Design the housing of a small 172 bar gas ball valve, proofed at 258 bar, 5,000 a year; heights count from the port axis. Each end takes a 9/16-18 UNF face seal nut (bead circle 7.85 mm, bore 4.6, 15.7 clear behind the bead, hexagon corners at 11 mm radius), with at most 60 mm between beads, and the top mounts behind a 1.5 to 4.5 mm panel with a 19.8 mm hole and a 3/4-20 UNEF nut 4 mm thick. From above it receives an 11 mm packing between -4.25 and 4.25 that presses outward with up to 48 MPa, a 7 mm stem foot reaching -5.2 that needs 0.4 mm more below, a 12.8 mm gland flange at 6.05 that may sink 0.55, 12.5 mm springs up to 18.9 pushing with 2.7 kN, and an M14 × 1 bolt above them, 7 mm tall; the handle's two opposite lugs, 4 mm wide, inner radius 7.1, hang from 26.6 to 23.6 and must stop after 90° at 260 N each.

Gas, packing and panel loads all meet here, so the body is one piece of 316 stainless, milled from flat bar as a T, then turned and threaded.

The block is 22.5 mm long, which leaves 15.75 mm behind each bead, 54 mm apart. Its top is at 11.2 mm, so the end nuts clear the panel by 0.2. A 19.8 mm width leaves 4.4 mm of wall beside the cavity: about 90 MPa of hoop stress at 48 MPa inside, before the rise at the port crossings.

The bores step outward towards the top, so everything loads from above: a 7.06 mm sump that guides the stem foot, the 11 mm cavity with a tapered lead-in, a 13 mm spring chamber, then the thread. The cavity's ledge at 5.4 mm gives the gland 0.65 mm to sink.

A 19.5 mm collar centres the panel. Two gaps in the rim, each a quarter turn plus a lug's width, leave the arcs that stop the handle.

The model, in CadQuery:

```python
"""Body."""

import cadquery as cq

BLOCK_L, BLOCK_W, BELOW, ABOVE = 22.5, 19.8, 9.7, 11.2
TIP = 27  # centre to bead
END_THREAD = 14.29
END_THREAD_L = 12.2
END_RELIEF_D = 11.9
FLARE_L, FLARE_H = 1.6, 0.6  # where the relief widens into the block
NOSE_D, NOSE_L, PILOT_D, PILOT_L = 12.2, 4.8, 11.4, 3.4  # the nose begins with a slimmer pilot
BEAD_D, BEAD_H, BEAD_W, PORT_D = 7.85, 0.4, 1.8, 4.6
NECK_THREAD = 19.05
NECK_TOP = 20
NECK_RELIEF_D = 17.2
NECK_RELIEF_L = 1.9
COLLAR_D, COLLAR_H, ROOT_R = 19.5, 0.3, 0.8  # the collar centres the panel
STOP_Z, RIM_BORE, RIM_H, LUG_W = 23.2, 14.2, 3, 4  # stop arcs on the rim and lugs in the hub
BOLT_THREAD = 14
BOLT_THREAD_FOOT = 15.5
RUN_OUT = 1.5
SPRING_BORE, LEDGE_Z, LEAD_IN = 13, 5.4, 0.5  # room for the springs, and the packing's way from there into the cavity
CAVITY_D, SUMP_H = 11, 1.4
TRUNNION_D = 7
PACKING_H = 8.5
PLAY = 0.06
EDGE = 0.3
RIM_TOP = STOP_Z + RIM_H
FLOOR = -PACKING_H / 2
SUMP_D = TRUNNION_D + PLAY


def turned(points, plane="XZ", axis=(0, 1, 0)):
    """A solid of revolution from its half section."""
    return cq.Workplane(plane).polyline(points).close().revolve(360, (0, 0, 0), axis)


def make_end():
    """One face seal end, along +X."""
    face, bead, relief = TIP - BEAD_H, BEAD_D / 2, END_RELIEF_D / 2
    pilot, nose, crest, root = PILOT_D / 2, NOSE_D / 2, END_THREAD / 2, BLOCK_L / 2
    return (
        cq.Workplane("XY")
        .moveTo(root, 0)
        .lineTo(face, 0)
        .lineTo(face, bead - BEAD_W / 2)
        .threePointArc((TIP, bead), (face, bead + BEAD_W / 2))
        .lineTo(face, pilot - EDGE)
        .lineTo(face - EDGE, pilot)
        .lineTo(TIP - PILOT_L, pilot)
        .lineTo(TIP - PILOT_L - (nose - pilot), nose)
        .lineTo(TIP - NOSE_L, nose)
        .lineTo(TIP - NOSE_L - (crest - nose), crest)
        .lineTo(TIP - END_THREAD_L + (crest - relief), crest)
        .lineTo(TIP - END_THREAD_L, relief)
        .lineTo(root + FLARE_L, relief)
        .lineTo(root, relief + FLARE_H)
        .close()
        .revolve(360, (0, 0, 0), (1, 0, 0))
    )


relief, crest, collar, foot = NECK_RELIEF_D / 2, NECK_THREAD / 2, COLLAR_D / 2, ABOVE + COLLAR_H
rim, bolt, springs, cavity, sump = RIM_BORE / 2, BOLT_THREAD / 2, SPRING_BORE / 2, CAVITY_D / 2, SUMP_D / 2
lead, port, face = crest - relief, PORT_D / 2, TIP - BEAD_H

block = cq.Workplane("XY", origin=(0, 0, -BELOW)).box(
    BLOCK_L, BLOCK_W, BELOW + ABOVE, centered=(True, True, False)
)
end = make_end()

# neck, with its collar, thread relief and rim
neck = (
    cq.Workplane("XZ")
    .moveTo(0, ABOVE)
    .lineTo(collar, ABOVE)
    .lineTo(collar, foot)
    .lineTo(relief + ROOT_R, foot)
    .tangentArcPoint((relief, foot + ROOT_R), relative=False)
    .lineTo(relief, ABOVE + NECK_RELIEF_L)
    .lineTo(crest, ABOVE + NECK_RELIEF_L + lead)
    .lineTo(crest, NECK_TOP - lead)
    .lineTo(relief, NECK_TOP)
    .lineTo(relief, RIM_TOP)
    .lineTo(0, RIM_TOP)
    .close()
    .revolve(360, (0, 0, 0), (0, 1, 0))
)

# bolt thread, spring chamber, packing cavity, and the sump that guides the lower trunnion
bore = turned([
    (0, RIM_TOP), (rim, RIM_TOP), (rim, STOP_Z), (bolt, STOP_Z - (rim - bolt)), (bolt, BOLT_THREAD_FOOT),
    (springs, BOLT_THREAD_FOOT - RUN_OUT), (springs, LEDGE_Z), (cavity + EDGE, LEDGE_Z), (cavity, LEDGE_Z - LEAD_IN),
    (cavity, FLOOR), (sump, FLOOR), (sump, FLOOR - SUMP_H), (0, FLOOR - SUMP_H),
])

# ports; where they cross the cavity their edges are deburred and electropolished round, drawn sharp
ports = turned(
    [(-face, 0), (-face, port + EDGE), (EDGE - face, port), (face - EDGE, port), (face, port + EDGE), (face, 0)],
    "XY", (1, 0, 0),
)

# two gaps in the rim, each a quarter turn and a lug wide
gap = (
    cq.Workplane("XY")
    .box(NECK_THREAD, NECK_THREAD, RIM_H, centered=False)
    .translate((-LUG_W / 2, LUG_W / 2 - NECK_THREAD, STOP_Z))
)

result = (
    block
    .union(end)
    .union(end.rotate((0, 0, 0), (0, 0, 1), 180))
    .union(neck)
    .cut(bore)
    .cut(ports)
    .cut(gap)
    .cut(gap.rotate((0, 0, 0), (0, 0, 1), 180))
)
```
